When a stone gets between track and wheel, the idler must give way by 20 mm and then meet a solid stop. Your part carries the rear end of the recoil spring and provides that stop.

The spring is 64 outside and 40 inside. Fitted, it is 175 long and pushes with 4.7 kN; at the stop it pushes with 8 kN. An M20 rod, threaded all along, runs through its middle and takes the force. The spring's front end rests on the idler's yoke, a flat plate with a 21 mm hole for the rod.

From the spring's rear end there are 50 mm free behind. Ahead, from 127 to 133, spring and part pass through a 72 mm hole. It all works in muddy water. Sixty are needed each year.

One turned piece of 304 can do both jobs: a flange for the spring, and a sleeve inside it that ends where the yoke must stop.

The flange is 64 across, like the spring, and 10 thick. The sleeve reaches 155 past it. The fitted spring is 175 long, so the yoke travels 20 before it lands on the sleeve's end. The sleeve is 37 outside, 1.5 clear of the coils all round, and keeps the long spring from bowing.

The first 30 mm are threaded M20, one and a half diameters, which carries the spring's force into the rod. Beyond that the bore opens to 25, so the tap has a short way and the seat screws on freely. Inside its chamfer the stop's face has 471 mm², between 25 and 35. Even 8 kN on it makes only 17 MPa, which leaves plenty for a hard knock.

The model, in FreeCAD:

```python
"""Spring seat. Screwed on the rod, it carries the recoil spring; the end of its sleeve stops the yoke.

z points ahead, to the yoke; z = 0 is the flange's rear face, and the spring's rear end lies at z = 10.
"""

import FreeCAD as App
import Part
from FreeCAD import Vector

SEAT_FLANGE = 10
SEAT_THREAD = 30
RECOIL = 20
SPRING_OD = 64
SPRING_WIRE = 12
SPRING_L = 175


def disc(d, z0, z1):
    return Part.makeCylinder(d / 2, z1 - z0, Vector(0, 0, z0))


def turned(*steps, edge=0.5):
    """A round body of steps (diameter, from, to), with both end edges chamfered."""
    (d0, z0, _), (d1, _, z1) = steps[0], steps[-1]
    side = []
    for (below, _, z), (above, _, _) in zip(steps, steps[1:]):
        side += [(below / 2, z), (above / 2, z)]
    points = [(0, z0), (d0 / 2 - edge, z0), (d0 / 2, z0 + edge), *side,
              (d1 / 2, z1 - edge), (d1 / 2 - edge, z1), (0, z1), (0, z0)]
    profile = Part.Face(Part.makePolygon([Vector(x, 0, z) for x, z in points]))
    return profile.revolve(Vector(0, 0, 0), Vector(0, 0, 1), 360)


length = SEAT_FLANGE + SPRING_L - RECOIL
seat = turned((SPRING_OD, 0, SEAT_FLANGE), (SPRING_OD - 2 * SPRING_WIRE - 3, SEAT_FLANGE, length), edge=1)
seat = seat.cut(disc(20, 0, length))
seat = seat.cut(disc(25, SEAT_THREAD, length))

result = seat
Part.show(result)
```
